Under the drive housing of a robot's slide, this part hits the hydraulic buffers when the moving beam overruns its stroke. Taking the housing's flat sole as datum, with an opening 148 mm wide between its walls, which are 19 mm thick, the buffers' plungers sit 38 mm below it and 17 mm either side of the middle; two come from each end and must meet a face 10 mm from the centre, with 16 kN each. Their bodies, 25 mm across, follow to 18 mm from the centre at full stroke. The part hangs into a beam trough 74 mm wide and 55 mm deep below the sole. It must clear a 50 mm wide belt 7 to 10 mm below the sole on the centre line, two belts 15 mm below it from 39 to 71 mm out, and belt rollers 44 mm away along the travel. Production is 150 a year.

The blow is 2 × 16 = 32 kN, along the beam and 38 mm below the mounting face. I mill the part from one bar of 7075-T651, 175 × 80 × 50 mm, so there is no joint between nose and wings.

The nose is 20 mm thick, which puts a face 10 mm either side of centre, and 71 mm wide, with 1.5 mm of play on each side in the trough. At its root, 15 mm above the plungers, it bends with 32,000 × 15 / (71 × 20² / 6) = 101 MPa.

Two wings, 12 mm thick, cross the opening to the walls and pass 3 mm over the outer belts. A groove of 54 × 12 mm lets the middle belt through. The length of 80 mm keeps 4 mm from the rollers.

Four 8 mm dowels take the shear, 8 kN each, and eight M6 screws of 12.9 hold the part up. The wings also twist under the blow, each with 16,000 N × 32 mm = 512 N m. That makes 512,000 / (0.30 × 80 × 12²) = 148 MPa of shear, and the push itself adds 1.5 × 16,000 / (80 × 12) = 25 MPa. The sum of 173 MPa is 8% more than the 160 MPa or so at which 6061-T6 yields in shear, and the belts leave little room for thicker wings. So the bar is of 7075-T651, which yields at about 265 MPa in shear, 1.5 times the sum. The wings stay the place to watch in a test.

The model, in FreeCAD:

```python
"""Striker. It bridges the housing's sole between the spools, and its z points down; the return belt passes in its groove, and its nose hangs in the beam's trough."""

import FreeCAD as App
import Part
from FreeCAD import Vector

CLEARANCE = {4: 4.5, 5: 5.5, 6: 6.6, 8: 9, 10: 11, 12: 13.5, 16: 17.5}
Z = Vector(0, 0, 1)


def block(x0, x1, y0, y1, z0, z1):
    return Part.makeBox(x1 - x0, y1 - y0, z1 - z0, Vector(x0, y0, z0))


def grid(us, vs):
    return [(u, v) for u in us for v in vs]


def holes(points, d, depth):
    """Equal through holes along z, from 0 to depth."""
    return [Part.makeCylinder(d / 2, depth + 2, Vector(u, v, -1)) for u, v in points]


STRIKER_X = 80.5
STRIKER_SPOTS, STRIKER_DOWEL_SPOTS = grid((-STRIKER_X, STRIKER_X), (-33, -21, 21, 33)), grid((-STRIKER_X, STRIKER_X), (-8, 8))
STRIKER_NOSE = 10
TROUGH_HALF = 37
STRIKER, STRIKER_WING, STRIKER_NECK, STRIKER_BRIDGE, STRIKER_GROOVE = (175, 80, 50), 12, TROUGH_HALF - 1.5, 23, (54, 12)
STRIKER_HOLES = holes(STRIKER_SPOTS, CLEARANCE[6], STRIKER_WING) + holes(STRIKER_DOWEL_SPOTS, 8, STRIKER_WING)


def striker_bar():
    """Of aluminium 7075-T651: the blow's twist and push together shear the wings harder than 6061-T6 bears."""
    return block(-STRIKER[0] / 2, STRIKER[0] / 2, -STRIKER[1] / 2, STRIKER[1] / 2, 0, STRIKER[2])


width, length, height = STRIKER
striker = striker_bar()
for turn in (0, 180):
    for cut in (block(STRIKER_NECK, width, -length, length, STRIKER_WING, height + 1), block(-width, width, STRIKER_NOSE, length, STRIKER_BRIDGE, height + 1)):
        striker = striker.cut(cut.rotated(Vector(0, 0, 0), Z, turn))
striker = striker.cut(block(-STRIKER_GROOVE[0] / 2, STRIKER_GROOVE[0] / 2, -length, length, -1, STRIKER_GROOVE[1]))
striker = striker.cut(STRIKER_HOLES).removeSplitter()

result = striker
Part.show(result)
```
